A small line laser tilts 25 degrees to each side and shines up at the ceiling from a mast on a building robot, where hoses and hands may brush it with about 20 N. From the tilt axis and the servo's front face as datum, the servo has M4 screws 19 mm to each side and a 22 mm horn that passes forward; the mast's plate follows 2 mm ahead, is 5 mm thick, ends 34 mm outboard of the axis, and reaches 40 mm above it and 36 mm below. The laser's centre line is 25 mm ahead and its holder ends at 37 mm; the laser's tip swings at a radius of 36.5 mm, and it must be shielded above and below. Ten guards are needed a year.

The 2 mm between servo and mast is the natural place to hold a guard, because the servo's own screws then clamp it. A 2 mm sheet of 5052-H32 aluminium fills that gap. It is laser-cut and bent twice into a channel. Square front corners and edges straight from the laser would cut the hands that brush them, so the four front corners have a radius of 5 mm, and the blank is tumbled before it is bent, which breaks every edge by about 0.3 mm.

Its back has a 24 mm hole for the horn and two 4.5 mm holes for the screws. The top and bottom are 84 mm apart inside, so they pass over and under the mast's plate and clear the laser's tip by about 5 mm. They reach 57 mm forward, 20 mm past the holder.

The beam leaves through a window 52 mm wide and 24 mm deep. At the top plate, 25 degrees of tilt moves the beam about 20 mm sideways, within the window's 26.

Beside the window 7 mm of metal is left on each side, 14 mm in all, and its broken edges cost about 3% of its strength. A 20 N brush at the middle of the front edge, 43 mm away, bends it to 95 MPa, about half its yield of 193 MPa. At a corner, one side takes most of the load: if it took all, it would see 190 MPa, which is only just under yield.

The model, in CadQuery:

```python
"""Laser guard. The tilt axis is the line x = z = 0, forward is -y, and y = 0 lies 2 mm ahead of the servo's front face."""

import cadquery as cq

SIDES = (-1, 1)
CLEAR = {3: 3.4, 4: 4.5, 5: 5.5, 6: 6.6, 8: 9, 10: 11, 16: 17.5}
SERVO_BOLT = 19
GUARD_T = 2


def bent_block(width, depth, height, r):
    """A block from y = -55 back, with its two rear bends rounded to r."""
    return (
        cq.Workplane("XY", origin=(0, -55, 0))
        .box(width, depth, height, centered=(True, False, True))
        .edges("|X and >Y")
        .fillet(r)
    )


part = bent_block(66, 55 + GUARD_T, 88, 2 * GUARD_T).cut(
    bent_block(66, 55, 88 - 2 * GUARD_T, GUARD_T)
)
part = part.edges("|Z and <Y").fillet(5)  # front corners, which hands brush; tumbling the blank breaks the cut edges

window = (
    cq.Workplane("XY", origin=(0, -24, 40))
    .rect(52, 24)
    .extrude(4)
    .edges("|Z")
    .fillet(4)
)
part = part.cut(window)

result = (
    part.faces(">Y")
    .workplane(origin=(0, 0, 0))
    .hole(24, GUARD_T)
    .pushPoints([(s * SERVO_BOLT, 0) for s in SIDES])
    .hole(CLEAR[4], GUARD_T)
)
```
